- Keeps the vertical spindle of a surveying instrument from lifting out of its sleeve.
- Datum: the spindle's downward shoulder, 18 mm across with a 0.4 mm chamfer. Below it the spindle has a run-out groove 1.3 mm long, then an M14 x 0.75 thread that ends 4.4 mm below the shoulder.
- The fixed steel sleeve ends 0.1 mm above the shoulder. Its end face runs from 19 to 31 mm across. The spindle turns in it and must stay free.
- Room: a 32 mm bore, closed by a glass window 4.7 mm below the shoulder. The window goes in after this part, which can be reached only from below.
- Load: when the instrument is snatched up, at most 200 N pulls the sleeve down onto this part.
- Inside, dry, with traces of oil. 800 a year.

A plain ring nut does this. It tightens against the spindle's shoulder, so the 0.1 mm gap to the sleeve comes from the spindle and needs no setting.

It is 26 mm across. That covers about half of the sleeve's end face and leaves 3 mm all round in the bore. At 4.4 mm thick it ends level with the spindle and stays 0.3 mm off the window.

About 2.6 mm of full thread carries the load: π x 14 x 2.6 / 2 = 57 mm², so 200 N gives 3.5 MPa.

When the instrument is lifted, the nut touches the steel sleeve. Brass won't gall on it, and it turns and threads quickly from bar.

Two 2 mm holes, 21 mm apart, take a pin spanner from below. Thread lock holds the nut.

The model, in FreeCAD:

```python
"""Spindle nut, with its underside at z = 0; its top, at z = 4.4, bears on the spindle's shoulder."""

import math
import FreeCAD as App
import Part
from FreeCAD import Vector

SPINDLE_THREAD = 14


def polar(r, angle):
    return r * math.cos(math.radians(angle)), r * math.sin(math.radians(angle))


def circle_of(r, count, first=0):
    return [polar(r, first + 360 * k / count) for k in range(count)]


def half_section(*corners):
    """The face of a round piece from corners (diameter, height), each with its chamfer if it has one."""
    points = []
    for before, (d, z, *edge), after in zip(corners[-1:] + corners[:-1], corners, corners[1:] + corners[:1]):
        here = Vector(d / 2, 0, z)
        if edge:
            for n in (before, after):
                direction = Vector(n[0] / 2, 0, n[1]) - here
                direction.normalize()
                points.append(here + direction * edge[0])
        else:
            points.append(here)
    return Part.Face(Part.makePolygon(points + points[:1]))


SPINDLE_NUT_D, SPINDLE_NUT_T, SPINDLE_NUT_PINS = 26, 4.4, circle_of(10.5, 2)
thread = SPINDLE_THREAD
outside = SPINDLE_NUT_D
thickness = SPINDLE_NUT_T
pins = SPINDLE_NUT_PINS

section = half_section((thread, 0, 0.2), (outside, 0, 0.3), (outside, thickness, 0.3), (thread, thickness, 0.2))
nut = section.revolve(Vector(0, 0, 0), Vector(0, 0, 1), 360)
nut = nut.cut([Part.makeCylinder(1, thickness, Vector(x, y, 0)) for x, y in pins])

result = nut
Part.show(result)
```
